Paper dust collects in the open slot of an aluminium guard post, and it looks unfinished. Please close it.

The slot is 10.2 mm wide at the face, between lips 4.5 mm thick. Behind them it widens to 20.5 mm, and it is 13.5 mm deep in all. The post is 1,248 mm tall, between a sill and a top rail whose faces are flush with it.

The cover should go on by hand after assembly, stay on when wiped, and come off again if something has to be fixed in the slot. It carries no load. Temperatures are 5 to 35 °C. Only one post in each machine needs it in this length: 60 pieces a year.

Sixty pieces a year do not pay for an extrusion die, so this is stock cover strip for a 10 mm slot, cut to 1,246 ± 0.5 mm. The post's full 1,248 mm would leave no room at the ends: the cap could run on over the flush faces, but the legs stand in the slot, which stops at the sill and the rail. From 20 to 35 °C PVC also outgrows the aluminium by 0.9 mm over this length (0.047 mm per metre and degree). The strip is therefore 2 mm shorter than the post; at 35 °C at least 0.6 mm of that is left.

A cap 13 mm wide and 0.8 mm thick, or 1 mm between the legs, hides the slot, with 1.4 mm of overlap on each side. Two thin legs, 10.1 mm across, go in between the lips. Just behind the lips each has a small barb that stands 0.4 mm wider than the slot on its side. The legs are 0.9 mm thick, so they bend inward under the thumb and spring out again.

The legs taper below the barbs, which lets them start easily. PVC is springy enough to go on and off several times. It needs no screws or glue.

CAD program (build123d, mm):

```python
"""Mid post strip."""

from build123d import *

DECK_Z = 535
PROFILE = 45
SLOT_W = 10.2
SLOT_LIP = 4.5
SILL_Z, TOP_RAIL_Z = DECK_Z + PROFILE / 2, 1850.5
BAY_H = TOP_RAIL_Z - SILL_Z - PROFILE
STRIP_W, STRIP_T = 13, 0.8
STRIP_PLAY = 2  # in length, for the saw and for growth in heat
TAP_DRILL = {3: 2.5, 4: 3.3, 5: 4.2, 6: 5, 8: 6.8, 10: 8.5, 12: 10.2, 14: 12, 16: 14}
COUNTERBORE = {4: 8, 5: 10, 6: 11, 8: 15, 10: 18, 12: 20}


def drill(holes):
    """Cuts holes in the part that is being built."""
    tools = []
    for h in holes:
        mouth = Plane(origin=h.at, z_dir=h.along)
        tools.append(Solid.make_cylinder(h.d / 2, h.depth, mouth))
        if h.pilot:
            tools.append(Solid.make_cylinder((TAP_DRILL[h.size] if h.size else h.d) / 2, h.pilot, mouth.offset(h.depth)))
        if h.sunk:
            tools.append(Solid.make_cylinder(COUNTERBORE[h.size] / 2, h.sunk, mouth))
        if h.cone:
            tools.append(Solid.make_cone(h.cone / 2, h.d / 2, (h.cone - h.d) / 2, mouth))
    if tools:
        add(tools, mode=Mode.SUBTRACT)


def outline(points, radius=0, plane=Plane.XY):
    """A polygon with rounded corners; a third number in a point is that corner's own radius."""
    flat = [p[:2] for p in points]
    turning = sum(a[0] * b[1] - b[0] * a[1] for a, b in zip(flat, flat[1:] + flat[:1]))
    with BuildSketch(plane) as sketch:
        Polygon(*(flat if turning > 0 else flat[::-1]), align=None)
        for p in points:
            if r := (p[2] if len(p) > 2 else radius):
                fillet(sketch.vertices().sort_by_distance((*p[:2], 0))[0], r)
    return sketch.sketch


def mirrored(points):
    """The right half of an outline, and its mirror image."""
    return points + [(-p[0], *p[1:]) for p in reversed(points)]


def strip_section():
    """Cover strip for slot 10: its barbed legs spring in behind the lips."""
    leg, barb = SLOT_W / 2 - 0.05, 0.45
    return outline(mirrored([(STRIP_W / 2, STRIP_T), (STRIP_W / 2, 0), (leg, 0), (leg, -SLOT_LIP), (leg + barb, -SLOT_LIP - 0.1),
                             (leg - 0.3, -SLOT_LIP - 2), (leg - 0.9, -SLOT_LIP - 2), (leg - 0.9, -0.2)]))


section = strip_section()
length = BAY_H - STRIP_PLAY
holes = ()

with BuildPart() as part:
    extrude(Plane.YZ * section, length / 2, both=True)
    drill(holes)

result = part.part
```
